People rest tools and boxes on the front edge of a rover's painted deck, and the paint wears through. We want a guard on top of that edge, on ten rovers a year, outdoors.

Take the middle of the deck's front edge as the origin, x sideways and y to the rear:
- Cover at least 330 mm of the edge's length and 25 mm of its depth, flush with the front.
- Two brackets stand on the deck at x ±118. Each is 25 mm wide and begins at y 11.
- A rail crosses the deck from y 51.
- Two of the deck's own M5 x 12 screws, at x ±150, y 12.5, can hold the guard. They also pass the 3 mm deck and a 2 mm spacer, and the nut's thread starts 0.5 mm lower. Keep at least 4.5 mm of thread engaged.

The screws set the thickness. Of their 12 mm, the deck, spacer and lead-in take 5.5 mm, so a 1.5 mm strip leaves 5 mm of thread. At that thickness aluminium sheet is still stiff enough to lie flat, and 5052 stands weather well. It is laser cut, with no bends.

The strip is 364 mm long and 28 mm deep, so it covers the worn zone and stays 23 mm clear of the rail. Two notches, 26 mm wide, let the brackets' toes stand on the deck itself rather than on the strip. In front of each notch 10.5 mm of metal remains, which keeps the guard in one piece along the whole edge.

The two 5.5 mm holes sit 32 mm from the ends, outside the notches. The outer corners have a 2 mm radius so that they do not catch sleeves. Laser cutting alone would leave the edges sharp, where hands rub over them, so all of them are broken by 0.3 mm afterwards.

The model, in build123d:

```python
"""Edge strip. Along the deck's front edge, notched round the foot brackets' toes.

The origin is the middle of the deck's top face, so the front edge lies at y = -308.
"""

from build123d import *

CLEAR = {3: 3.4, 4: 4.5, 5: 5.5, 6: 6.6, 8: 9}  # ISO 273 medium
FRAME_L = 616
RAIL = 25
RAIL_Y = FRAME_L / 2 - RAIL / 2
EDGE_STRIP = (364, 28, 1.5)
EDGE_BREAK = 0.3  # on all edges, after laser cutting
RAIL_SCREWS_X = (-150, 150)
PROFILE = 30
GANTRY_Y = -242
GUSSET_L = 40
GUSSET_W = 25
FOOT_X = 118
HIGH = (Align.CENTER, Align.CENTER, Align.MAX)
SIDES = (-1, 1)


def holes(face, spots, d, depth):
    """Holes that go down from a plane."""
    with Locations(*[face.location * Pos(*spot) for spot in spots]):
        Cylinder(d / 2, depth, align=HIGH, mode=Mode.SUBTRACT)


def rounded(plane, width, height, radius, at=(0, 0)):
    with BuildSketch(plane) as sketch:
        with Locations(at):
            RectangleRounded(width, height, radius)
    return sketch.sketch


FRONT_RAIL_SCREWS, REAR_RAIL_SCREWS = ([(x, s * RAIL_Y) for x in RAIL_SCREWS_X] for s in SIDES)

length, width, thickness = EDGE_STRIP
with BuildPart() as part:
    extrude(rounded(Plane.XY, length, width, 2, (0, (width - FRAME_L) / 2)), thickness)
    for s in SIDES:
        extrude(rounded(Plane.XY, GUSSET_W + 1, GUSSET_L + 1, 0.5, (s * FOOT_X, GANTRY_Y - (PROFILE + GUSSET_L) / 2)), thickness, mode=Mode.SUBTRACT)
    holes(Plane.XY.offset(thickness), FRONT_RAIL_SCREWS, CLEAR[5], thickness)
    chamfer(part.edges().filter_by(Axis.Z).group_by(Axis.Y)[-1].sort_by(Axis.X)[1:-1], EDGE_BREAK)  # upright corners at the notches' mouths
    for i in (0, -1):
        chamfer(part.faces().sort_by(Axis.Z)[i].edges(), EDGE_BREAK)  # underside, then top

result = part.part
```
